Design the cylindrical hot wall of a small rocket chamber, cooled by its own alcohol. Datum is its upper end, against the injector.

The gas side is 104 mm in diameter. A jacket of 114 mm bore surrounds it, with a pocket 120 mm wide at the top; the part must hang from the pocket's ledge, 6 mm below the datum. At 148 mm below the datum it joins a copper nozzle piece permanently; that piece has a spigot 106.2 mm in diameter and 6 mm long.

Fuel, 0.67 kg/s, arrives from 44 narrow slots in the nozzle piece, which can't be lined up with yours. It must leave at the top, outside a gasket of 104 to 109 mm. Average heat flux is 2.5 MW/m². Fuel pressure exceeds gas pressure by up to 7 bar. One a year.

At 2.5 MW/m² a 2.5 mm copper wall drops about 16 K from face to face; in stainless steel it would be near 400 K. So the part is copper, turned from thick tube.

Behind the 2.5 mm wall, 44 slots of 0.8 × 2.2 mm carry the fuel at 11 m/s. The 7 bar difference loads that wall with only about 15 MPa. The slots are straight and open outward, so a slitting saw cuts them and the jacket closes them with 0.3 mm clearance when cold.

The heat sets that clearance. Early in a burn the copper is some 250 K hotter than the jacket and grows 57 × 17×10⁻⁶ × 250 = 0.24 mm in radius, so with only 0.1 mm the ribs would jam in the bore by 0.14 mm, and the flange in its pocket likewise. The ribs are therefore 113.4 mm across and the flange 119.4 mm: 0.3 mm clearance cold, about 0.05 mm hot. While the copper is still cold, some fuel slips over the ribs; the gap closes as the wall heats.

At the lower end the ribs stop 3 mm short, forming half of a ring groove. Fuel spreads there, and the two sets of slots needn't meet. A 6 mm counterbore fits over the nozzle's spigot for brazing.

The top flange, 119.4 mm across and 6 mm thick, hangs in the pocket. The slots run out through it, past the gasket, so fuel reaches the injector without drilled passages.

The model, in FreeCAD:

```python
"""Liner barrel. The chamber, brazed on the nozzle piece. Its slots run out through its flange, round the injector's face.
z points up, toward the injector: the datum, the upper end, is at z = 286, and the brazed joint at z = 138"""

import FreeCAD as App
import Part
from FreeCAD import Vector

JACKET_L = 300
JACKET_BORE_R = 57
CHAMBER_R = 52
LINER_WALL = 2.5
LINER_PLAY = 0.3  # in radius, cold; the hot copper takes up 0.25 of it
LINER_JOINT = 138
LINER_LAP = 6
MIXING_W = 6
LINER_FLANGE_R = 60
LINER_FLANGE_T = 6
CHANNELS = 44
CHANNEL_W = 0.8
CHANNEL_SAW_D = 25
FACE_AT = 286


def half_section(points):
    """The face to revolve about z, from corners (r, z)."""
    corners = [Vector(r, 0, z) for r, z in points]
    return Part.Face(Part.makePolygon(corners + corners[:1]))


LINER_R = JACKET_BORE_R - LINER_PLAY
CHANNEL_FLOOR = CHAMBER_R + LINER_WALL
MIXING_R = CHANNEL_FLOOR - 0.2  # the ribs stop either side of the brazed joint, so that the slots of the two pieces needn't line up
LAP_R = (CHAMBER_R + MIXING_R) / 2


def barrel_blank():
    """The liner's barrel as turned."""
    ribs_from, flange, rim = LINER_JOINT + MIXING_W / 2, FACE_AT - LINER_FLANGE_T, LINER_FLANGE_R - LINER_PLAY
    return turned([(LAP_R, LINER_JOINT), (MIXING_R, LINER_JOINT), (MIXING_R, ribs_from), (LINER_R, ribs_from), (LINER_R, flange), (rim, flange), (rim, FACE_AT),
                   (CHAMBER_R, FACE_AT), (CHAMBER_R, LINER_JOINT + LINER_LAP), (LAP_R, LINER_JOINT + LINER_LAP)])


def turned(corners):
    return half_section(corners).revolve(Vector(0, 0, 0), Vector(0, 0, 1), 360)


# turned half a pitch, so that the seam of the outer faces falls in a slot and splits no rib
barrel = barrel_blank().rotated(Vector(0, 0, 0), Vector(0, 0, 1), 180 / CHANNELS)

slot = Part.makeBox(CHANNEL_SAW_D, CHANNEL_W, JACKET_L, Vector(CHANNEL_FLOOR, -CHANNEL_W / 2, LINER_JOINT))
slots = [slot.rotated(Vector(0, 0, 0), Vector(0, 0, 1), (k + 0.5) * 360 / CHANNELS) for k in range(CHANNELS)]

result = barrel.cut(slots)
Part.show(result)
```
